In the mouth of a turbomolecular pump, a support holds the upper bearing's fixed magnets on the axis while blocking as little gas as possible. It rests on a ledge in a 304L casing, at height zero, where the bore is 149 mm, and is welded there. The magnet carrier has a 31.97 mm spigot and a 50 mm head that seats, over a shim, at +9.5 mm with four M4 screws on a 40 mm circle. A 70 mm shaft head turns 2 mm below the ledge; the blades under it sweep from 88 to 146 mm. The axial load reaches 65 N, and the magnets must not shift noticeably. The spigot must be true to the casing. 400 a year.

Thin arms on a thick hub would mean milling away most of a solid disc, so I have this investment cast in 304, which welds to the casing. Faces, bore and arm ends carry 1 mm of stock. The 32 mm bore and the face that seats the carrier are finished after welding, in one setting, which takes out the weld's distortion.

The hub is 54 mm across, inside the blades' 88 mm roots, so only the arms shade them. There are three, each 7 mm wide: 3 × 7 × 29 = 609 mm², under 6% of the blades' area.

Each arm is 9 mm high and 47 mm long. Held at both ends, three of them give about 27 kN/mm, and 65 N moves the hub by 0.002 mm. Fillets of 3 mm join arms to hub, and the arms' upper edges are rounded. A 50 mm pad stands 0.5 mm above the arms, so only it needs a true face for the carrier.

CAD program (CadQuery, mm):

```python
"""Spider."""

import cadquery as cq

WIDE_PLAY = 0.12
INLET_D = 149
FRONT = 270
SPIDER_H = 9.5
SPIDER_HUB_D = 54
ARM_W = 7
ARM_H = 9
ARMS = 3
SPIDER_BORE, CAST_STOCK = 32, 1
CARRIER_D = 50
CARRIER_CIRCLE = 40


def square(body, circle):
    """Four screws on a circle, between the axes."""
    return body.polarArray(circle / 2, 45, 360, 4)


def spider_casting():
    """Hub and arms with stock under them, on the pad, in the bore and at the arms' ends."""
    base = cq.Workplane("XY", origin=(0, 0, -CAST_STOCK))
    height = ARM_H + CAST_STOCK
    length = INLET_D / 2 + CAST_STOCK
    arms = base.polarArray(length / 2, FRONT, 360, ARMS).box(
        length, ARM_W, height, centered=(True, True, False)
    )
    star = base.circle(SPIDER_HUB_D / 2).extrude(height).union(arms)
    # where the arms meet the hub
    star = star.edges("|Z").filter(lambda e: e.Center().Length < SPIDER_HUB_D).fillet(3)
    # the top edges, but not the arms' ends
    star = star.faces(">Z").edges().filter(lambda e: e.Center().Length < INLET_D / 2).fillet(1)
    pad = cq.Workplane("XY").circle(CARRIER_D / 2).extrude(SPIDER_H + CAST_STOCK)
    return star.union(pad).moveTo(0, 0).circle(SPIDER_BORE / 2 - CAST_STOCK).cutThruAll()


turned = cq.Workplane("XY").circle((INLET_D - WIDE_PLAY) / 2).extrude(SPIDER_H)
spider = spider_casting().intersect(turned)
spider = spider.moveTo(0, 0).circle(SPIDER_BORE / 2).cutThruAll()
spider = square(spider, CARRIER_CIRCLE).circle(4 / 2).cutThruAll()

result = spider
```
